Design the fork that joins a trailing front wheel to its swivel stem on a small robotic mower. Datum: the swivel axis, with z up from the lawn and x forward.

- Wheel: Ø84, 54 mm wide over its hub. Its axle is 42 mm up and 21 mm behind the swivel axis.
- Axle pin: Ø5.9, with 65.2 mm between its head and its clip.
- Stem: steel, Ø8, lower end at z 85.5. A collar, Ø11.8, has its underside at z 101.6. The stem must never turn or pull out.
- The fixed column starts at z 104.
- Everything that swings stays within 66 mm of the swivel axis.
- Worst load: 30 N upward and 30 N sideways at the lawn.
- Wet grass, soil and stones; 40,000 pieces a year.

The sideways 30 N sets the sizes. If one cheek took it all at the pin, the moment 45 mm higher, at the crown, would be 1.35 N·m. A cheek there is about 30 mm wide and 4 mm thick, so the stress is 1,350 / (30 × 4² / 6) = 17 MPa, low for PA6-GF30. The crown beside the boss bears more, since the load acts at the lawn: the pin also lifts that cheek with 30 × 42 / 61 = 21 N, besides half of the upward 30 N. These 36 N, 22 mm out from the boss, bring the moment to 2.1 N·m. At the top of the rib there, where the section modulus is about 60 mm³, that makes 36 MPa, about a third of what moist PA6-GF30 bears.

I mould the fork round the stem, which saves a joint. On a smooth shank, the plastic's shrinkage alone would keep it from turning or pulling out. That isn't enough for a stem that must never do either: PA6 swells in the wet and creeps, and the grip slackens. So I ask the stem's designer for two opposite flats on the shank, 1 mm deep, from z 91 to 97; the plastic fills them and locks the stem both ways. Against a pull a smooth shank has no step at all, and the ends of the flats give 7 mm². The hold is still to be tested. A boss, Ø15.6, rises to the collar and grips 14.6 mm of the shank. The side load makes 30 × 94 = 2.8 N·m there, about 10 MPa at the ends of the grip. Between the flats the stem is 6 mm thick, with a section modulus of at least 38 mm³, and bears at most 2,800 / 38 = 74 MPa, low for steel. Two ribs, 2.4 mm thick, tie the boss to the crown. The stem's end stands 1.5 mm out below, where the mould can hold it.

The cheeks spread slightly downward as draft and leave about 1.3 mm beside the wheel's hub. The crown clears the wheel's top by 3 mm. Slides form the two Ø6 pin holes.

CAD program (CadQuery, mm):

```python
"""Caster fork."""

import math
import cadquery as cq

SIDES = (1, -1)  # left, right
PIN_DRAFT = 0.6  # degrees on bosses, ribs and bores


def tan(degrees):
    return math.tan(math.radians(degrees))


def rib(x, y, z0, z1, length, thick=1.8):
    """A rib along y, thick at its root z0."""
    narrower = 2 * (z1 - z0) * tan(PIN_DRAFT)
    return (
        cq.Workplane("XY", origin=(x, y, z0))
        .rect(thick, length)
        .workplane(offset=z1 - z0)
        .rect(thick - narrower, length - narrower)
        .loft(ruled=True)
    )


COLUMN_Z = 104
B608 = (8, 22, 7)
CASTER_R, CASTER_HALF, TRAIL, PIN_D = 42, 27, 21, 6
CHEEK, CHEEK_THICK, CROWN_Z = CASTER_HALF + 1, 4, 87
STEM_COLLAR, STEM_R = COLUMN_Z - 2.4, (B608[0] - 0.04) / 2  # it slides in the inner rings of two bearings 608
STEM_FOOT = CROWN_Z - 1.5  # its chamfered end stands out of the fork, so that the mould holds it and shuts on the plain shank
FLAT_Z, FLAT_DEEP = (91, 97), 1  # two opposite flats on the shank: the plastic fills them, and locks the stem both ways


def fork_front(inset=0):
    """The fork seen from ahead (y, z): its cheeks spread downward by their draft."""
    low, out = CASTER_R - 14, CHEEK + CHEEK_THICK - inset
    return [
        (-out - 0.6, low),
        (out + 0.6, low),
        (out - 0.4, CROWN_Z - 13),
        (out - 14, CROWN_Z + CHEEK_THICK - inset),
        (14 - out, CROWN_Z + CHEEK_THICK - inset),
        (0.4 - out, CROWN_Z - 13),
    ]


def fork_form(inset=0, half=60):
    return (
        cq.Workplane("YZ")
        .workplane(offset=-half)
        .polyline(fork_front(inset))
        .close()
        .extrude(2 * half)
        .edges("|X and >Z")
        .fillet(8)
    )


FORK_SIDE = [
    (-TRAIL - 9, CASTER_R - 10),
    (-TRAIL + 8, CASTER_R - 10),
    (12, CROWN_Z - 13),
    (10.5, STEM_COLLAR),
    (-14, STEM_COLLAR),
    (-TRAIL - 8, CASTER_R + 12),
]

side_view = (
    cq.Workplane("XZ")
    .workplane(offset=-50)
    .polyline(FORK_SIDE)
    .close()
    .extrude(100)
    .edges("|Y and <Z")
    .fillet(8)
)

boss_height = STEM_COLLAR - (CROWN_Z + 1)
boss = cq.Workplane(
    obj=cq.Solid.makeCone(
        15.6 / 2,
        15.6 / 2 - boss_height * tan(PIN_DRAFT),
        boss_height,
        cq.Vector(0, 0, CROWN_Z + 1),
        cq.Vector(0, 0, 1),
    )
)

flats = (
    cq.Workplane("XY", origin=(0, 0, FLAT_Z[0]))
    .pushPoints([(side * (STEM_R - FLAT_DEEP + 2), 0) for side in SIDES])
    .rect(4, 10)
    .extrude(FLAT_Z[1] - FLAT_Z[0])
)
stem = (
    cq.Workplane("XY", origin=(0, 0, STEM_FOOT))
    .circle(STEM_R)
    .extrude(STEM_COLLAR - STEM_FOOT)
    .cut(flats)
)
pin = (
    cq.Workplane("XZ")
    .workplane(offset=-40)
    .center(-TRAIL, CASTER_R)
    .circle(PIN_D / 2)
    .extrude(80)
)

fork = fork_form().cut(fork_form(CHEEK_THICK)).intersect(side_view).union(boss)
for side in SIDES:
    fork = fork.union(rib(-3, side * 12, CROWN_Z + 1, CROWN_Z + 9, 14, 2.4))
fork = fork.cut(stem).cut(pin)

result = fork
```
